Every valve we ship, 2,000 a year, has to carry its serial number, size and rating for its whole life, outdoors and under acid splashes and hosing.

The place is the flat back of the valve's neck, a painted iron face. The usable flat is 25 mm wide and runs at least 27 mm up and down from its middle. At the middle is the mouth of an M3 threaded hole, with a contact plunger sunk just below the surface; the part should cover it against dirt and tampering. Two grooved drive pins hold it, 2 mm in the shank, 2.15 over the ridges and 4 long, with 3.5 mm heads. Seen from the neck's side, their holes lie 7 mm left and 18 below, and 7 mm right and 18 above the middle. There is no load beyond handling.

A flat plate is enough, so it is laser cut from 316 sheet, which needs no paint and stands most splashes if they are hosed off, and tumbled to take off the burrs. At 0.5 mm it leaves 3.5 mm of each 4 mm pin in the iron.

The outline is 22 x 44 mm. That stays on the flat with 1.5 mm to spare at each side, covers the threaded hole at the middle, and leaves the centre free for marking. Corners of R2 do not catch gloves or hoses.

The two holes are 2.4 mm, 0.25 mm more than the pins' ridges, so both pins pass through the plate even if their holes in the iron are each drilled 0.12 mm off, while the 3.5 mm heads still cover them. Each hole keeps 2.8 mm of metal to the nearest edges.

The part in FreeCAD (millimetres):

```python
"""Serial plate, seen from the neck's side: the face at z = 0 looks outward and takes the marking, the upper one lies on the iron."""

import FreeCAD as App
import Part
from FreeCAD import Vector

NECK_ROUND = 2
PLATE_W = 22
PLATE_H = 44
PLATE_T = 0.5
PLATE_HOLE_D = 2.4
PINS = ((-7, -18), (7, 18))  # x and y from the plate's middle

plate = Part.makeBox(PLATE_W, PLATE_H, PLATE_T, Vector(-PLATE_W / 2, -PLATE_H / 2, 0))
corners = [
    e for e in plate.Edges
    if e.BoundBox.ZLength > PLATE_T / 2
]
plate = plate.makeFillet(NECK_ROUND, corners)

holes = [
    Part.makeCylinder(PLATE_HOLE_D / 2, PLATE_T + 2, Vector(x, y, -1))
    for x, y in PINS
]
plate = plate.cut(holes)

result = plate
Part.show(result)
```
